- Last gear in a welding gun's drive; it turns the ball screw.
- Datum: the upper face of the screw's thrust bearing, whose inner ring is 20 in bore and about 30 outside. Heights run up from there.
- Screw end: 20 across, with a seat for a 6 x 6 x 14 key, centred at 15.8. An M20 x 1 nut clamps the gear from 25.8 up.
- Mating gear: module 1.5, 36 teeth, 20° pressure angle, 60 mm away, with teeth from 11.8 to 25.8.
- Case floor at 7.8, with a 44 mm hole round the screw. The nearest walls are 38 from the axis.
- Torque up to 23 N m, reversing at each weld; 1,800 rpm.
- Greased, closed case.
- 1,500 a year.

At 60 mm from a 36-tooth gear of module 1.5, this one has 44 teeth. It measures 69 over the tips, 3.5 mm clear of the nearest walls.

Gear and hub are one piece. The teeth are 14 wide, level with their mate's. Below them a hub of 29 passes through the hole in the floor and stands on the bearing's inner ring, just inside its edge. So the nut clamps gear and ring together, and the teeth run 4 mm above the floor.

At 23 N m the teeth push with 700 N, light work for case-hardened 16MnCr5; the hard skin is there against wear from the constant reversing. The key is the tighter spot: 2.3 kN on 20 mm² is 115 MPa.

The blank is turned, the teeth hobbed and the keyway broached right through. After hardening, the bore is ground to 20, as heat moves it.

The model, in CadQuery:

```python
"""Gun wheel. z runs up from the gun's own origin: the upper face of the thrust bearing, from which the brief counts, is at z = 223.2."""

import math
import cadquery as cq

ACTUATOR_ENDS = (-140, 205)
THRUST_BEARING_AT = ACTUATOR_ENDS[1] - 4  # sunk into the housing, it centres the gear case
SCREW_BEARING_WIDTH = 22.2  # double-row angular ball bearing 3304
GUN_WHEEL_AT = THRUST_BEARING_AT + SCREW_BEARING_WIDTH
HUB = 29
BORE = 20
EDGE = 0.5

# Involute teeth of 20 degrees, from z to z
MODULE, TEETH, START, END = 1.5, 44, 235, 249
TIP = MODULE * (TEETH + 2)
BACKLASH = 0.06 * MODULE

# A DIN 6885 A key on the +x side of the shaft
KEY_WIDTH, KEY_HEIGHT, KEY_SUNK = 6, 6, 3.5
KEY_REACH = BORE / 2 - KEY_SUNK + KEY_HEIGHT + 0.3


def polar(radius, angle):
    return radius * math.cos(math.radians(angle)), radius * math.sin(math.radians(angle))


def tooth_gap(module, teeth, backlash):
    """The gap between two involute teeth, on the +x side of its wheel."""
    pitch = module * teeth / 2
    base, root, top = pitch * math.cos(math.radians(20)), pitch - 1.25 * module, pitch + 1.1 * module
    middle = 0.55 * root + 0.45 * top

    def flank(radius, side):
        pressure = math.acos(base / max(radius, base))
        half = (math.pi * module / 2 + backlash) / (2 * pitch) + math.tan(pressure) - pressure - math.tan(math.radians(20)) + math.radians(20)
        return polar(radius, side * math.degrees(half))

    return (
        cq.Workplane("XY", origin=(0, 0, START))
        .moveTo(*flank(root, -1))
        .threePointArc(flank(middle, -1), flank(top, -1))
        .lineTo(top + module, 0)
        .lineTo(*flank(top, 1))
        .threePointArc(flank(middle, 1), flank(root, 1))
        .close()
    )


# Hub and rim, with their outer corners chamfered
hub = (
    cq.Workplane("XY", origin=(0, 0, GUN_WHEEL_AT))
    .circle(HUB / 2)
    .extrude(START - GUN_WHEEL_AT)
    .faces("<Z")
    .edges()
    .chamfer(EDGE)
)
rim = (
    cq.Workplane("XY", origin=(0, 0, START))
    .circle(TIP / 2)
    .extrude(END - START)
    .edges("%CIRCLE")
    .chamfer(EDGE)
)
wheel = hub.union(rim)

# Bore
wheel = (
    wheel.faces(">Z")
    .workplane(origin=(0, 0, END))
    .hole(BORE)
    .edges(cq.selectors.RadiusNthSelector(0))
    .chamfer(EDGE)
)

# Keyway
keyway = cq.Workplane("XY", origin=(0, 0, GUN_WHEEL_AT)).box(
    KEY_REACH, KEY_WIDTH, END - GUN_WHEEL_AT, centered=(False, True, False)
)
wheel = wheel.cut(keyway)

# Cuts the teeth; one of them stands on +x
gap = tooth_gap(MODULE, TEETH, BACKLASH).extrude(END - START).val()
gaps = (
    cq.Workplane("XY")
    .polarArray(0, 180 / TEETH, 360, TEETH)
    .eachpoint(lambda place: gap.moved(place), True)
)
result = wheel.cut(gaps)
```
